- Carries an UNO R3 controller above the deck of a robot car.
- Datum: midway between the two front supports, on their top plane; x left, y to the tail, in mm.
- Supports with M3 threads: (±24.5, 0) and (±24.5, 60). They stand 6.5 mm above the deck, and motor leads run beneath.
- Controller holes, for M2.5 screws: (−24.13, 52.83), (24.13, 51.56), (8.89, 0.76), (−19.05, 0.76). The board stands on round spacers, 4.5 across.
- Pressing an expansion board onto the controller loads it with about 50 N.
- Keep within x = ±45 and y = −20 to 68; a battery lead rises behind.
- Dry, indoors. 4,000 a year.

The two hole patterns don't match, so a flat plate joins them. I cut it by laser from 2 mm 5052 aluminium and powder coat it.

Nuts under the plate would be out of reach once it is fitted, so the four controller holes are tapped M2.5. At 0.45 mm pitch, 2 mm gives four full threads. The support holes are plain, 3.4 mm.

The worst-placed spacer is at x = 8.89, between the front supports. A quarter of the press load, 12.5 N, gives 12.5 × 33.4 × 15.6 / 49 = 133 N mm there, and the spacer at x = −19.05 adds 12.5 × 5.45 × 15.6 / 49 = 22 N mm. A strip 9 mm wide, less the 2.5 mm hole, has a modulus of 4.3 mm³, so the stress is 36 MPa, far below yield.

The plate is 57.6 × 70.5 mm, which leaves 4.3 mm or more from each support's centre to the edge. Its corners are rounded to 2 mm for the hands and the leads.

The model, in FreeCAD:

```python
"""Platform. Its underside is z = 0, and the brief's datum lies at (0, -13, 0)."""

import FreeCAD as App
import Part
from FreeCAD import Vector

SIDES = (1, -1)
CLEAR_M3 = 3.4
PLATFORM_HALF, PLATFORM_FRONT, PLATFORM_BACK, PLATFORM_T, PLATFORM_R = 28.8, -17.5, 53, 2, 2
PLATFORM_POSTS = [(s * 24.5, y) for y in (-13, 47) for s in SIDES]
UNO_BACK = 53.8
UNO_WIDTH = 53.34


def uno(u, v):
    """A place on the Arduino UNO R3 pattern: u from the USB edge, v from the power side."""
    return v - UNO_WIDTH / 2, UNO_BACK - u


UNO_HOLES = [uno(13.97, 2.54), uno(15.24, 50.8), uno(66.04, 35.56), uno(66.04, 7.62)]


def hole(at, radius):
    return Part.makeCylinder(radius, PLATFORM_T + 2, Vector(*at, -1))


plate = Part.makeBox(2 * PLATFORM_HALF, PLATFORM_BACK - PLATFORM_FRONT, PLATFORM_T,
                     Vector(-PLATFORM_HALF, PLATFORM_FRONT, 0))
corners = [e for e in plate.Edges if abs(e.CenterOfMass.z - PLATFORM_T / 2) < 1e-6]
plate = plate.makeFillet(PLATFORM_R, corners)

holes = [hole(at, CLEAR_M3 / 2) for at in PLATFORM_POSTS]
holes += [hole(at, 2.5 / 2) for at in UNO_HOLES]  # tapped M2.5
platform = plate.cut(holes)

result = platform
Part.show(result)
```
